- Purpose: gives the steel handle of one-hand tile nippers a soft, secure hold for damp fingers over hours of work.
- Handle, in mm from the tool's pivot (x outward, y toward the jaws), as corners with radii. Inner side: straight from (3, -18.5) to (19.5, -109) R60, (13, -152) R50, (17, -168.5) R15. End: (22.5, -178) R2.5. Outer side: (25, -167.5) R15, (23, -152) R70, (28.5, -114) R80, then straight to (15, 10).
- Handle thickness 7.5, edges R1.5, sides drafted 5° from mid-thickness.
- A spring coil sits on the handle's inner side down to y = -49; stay clear of it.
- Load: 300 N squeeze centred at y = -130. It must not creep off in use.
- The maker has moulding machines but no dipping line.
- Two per tool, 100,000 a year.

With no dipping line, the skin is moulded in TPE as a separate sleeve and pushed on warm. Moulding it directly on the handle would need a tool that shuts on a forging of varying size.

The bore follows the handle but is 0.3 mm smaller all round, so the stretched sleeve holds by its own tension. The outside stands 1.2 mm beyond the handle, which makes the wall 1.5 mm as moulded. It is even throughout, so the squeeze passes straight into the steel.

The sides have a 3 mm radius for the palm and the lip 0.6 mm. The mouth is at y = -49.5, just clear of the spring coil.

The core is about 124 mm long and only 6.9 mm thick, so a pin steadies its far end. The pin leaves a 2.5 mm hole in the closed end, through which air blows the sleeve off the core and later escapes as the handle goes in.

CAD program (FreeCAD, mm):

```python
"""Grip."""

import math

import FreeCAD as App
import Part
from FreeCAD import Vector

DRAFT = 5
EDGE_R = 1.5
OUTLINE = [(4.5, 38, 3), (-18, 38, 25), (-28.5, 35, 3.5), (-28.5, 0.5, 34), (3, -18.5, 25),  # jaw, lower edge of the cheek
           (19.5, -109, 60), (13, -152, 50), (17, -168.5, 15), (22.5, -178, 2.5),  # inside of the handle, its end
           (25, -167.5, 15), (23, -152, 70), (28.5, -114, 80),  # outside of the handle
           (15, 10, 23), (-13, 17, 5)]  # upper edge of the cheek, throat
HANDLE = 3.75
GRIP_WALL, GRIP_MOUTH, GRIP_R, LIP_R = 1.2, -49.5, 3, 0.6
GRIP_STRETCH = 0.3  # its bore is so much under the handle all round
VENT_D, VENT = 2.5, (22, -172, 0)  # air hole in its end, left by the pin that steadies the core

X, Y, Z = Vector(1, 0, 0), Vector(0, 1, 0), Vector(0, 0, 1)


def rounded(corners, beyond, z):
    """The closed wire through corners (x, y, radius), counterclockwise, grown by so much, at height z."""
    arcs = []
    for i, (x, y, r) in enumerate(corners):
        corner = Vector(x, y, 0)
        before = Vector(*corners[i - 1][:2], 0)
        after = Vector(*corners[(i + 1) % len(corners)][:2], 0)
        come = (corner - before).normalize()
        leave = (after - corner).normalize()
        along = (come + leave).normalize()
        inside = (leave - come).normalize()  # towards the centre of the arc
        half_turn = come.getAngle(leave) / 2
        reach = r * math.tan(half_turn)
        lift = Vector(0, 0, z)
        arcs.append((
            corner - come * reach + come.cross(Z) * beyond + lift,
            corner + inside * (r / math.cos(half_turn) - r) + along.cross(Z) * beyond + lift,
            corner + leave * reach + leave.cross(Z) * beyond + lift,
        ))
    edges = []
    for i, (start, middle, end) in enumerate(arcs):
        edges.append(Part.LineSegment(arcs[i - 1][2], start).toShape())
        edges.append(Part.Arc(start, middle, end).toShape())
    return Part.Wire(edges)


def handle_skin(beyond, side_r, lip_r=0):
    """The handle below the grip's mouth, grown by so much all round."""
    height = HANDLE + beyond
    narrowing = height * math.tan(math.radians(DRAFT))
    half = Part.makeLoft(
        [rounded(OUTLINE, beyond, 0), rounded(OUTLINE, beyond - narrowing, height)], True, True)

    # The mouth has draft too
    below = Part.makeBox(200, 200, 200, Vector(-100, GRIP_MOUTH - 200, -100))
    below.rotate(Vector(0, GRIP_MOUTH, 0), X, DRAFT)
    half = half.common(below).Solids[0]

    # All edges of the flat side but the one at the mouth
    side = max(half.Faces, key=lambda f: f.CenterOfMass.z)
    half = half.makeFillet(side_r, sorted(side.Edges, key=lambda e: e.CenterOfMass.y)[:-1])
    if lip_r:
        # All edges of the mouth but the one in the middle plane
        mouth = max(half.Faces, key=lambda f: f.CenterOfMass.y)
        half = half.makeFillet(lip_r, sorted(mouth.Edges, key=lambda e: e.CenterOfMass.z)[1:])
    return half.fuse(half.mirror(Vector(0, 0, 0), Z))


skin, bore = handle_skin(GRIP_WALL, GRIP_R, LIP_R), handle_skin(-GRIP_STRETCH, EDGE_R)
vent = Part.makeCylinder(VENT_D / 2, 5, Vector(*VENT), -Y)

result = skin.cut(bore).cut(vent)
Part.show(result)
```
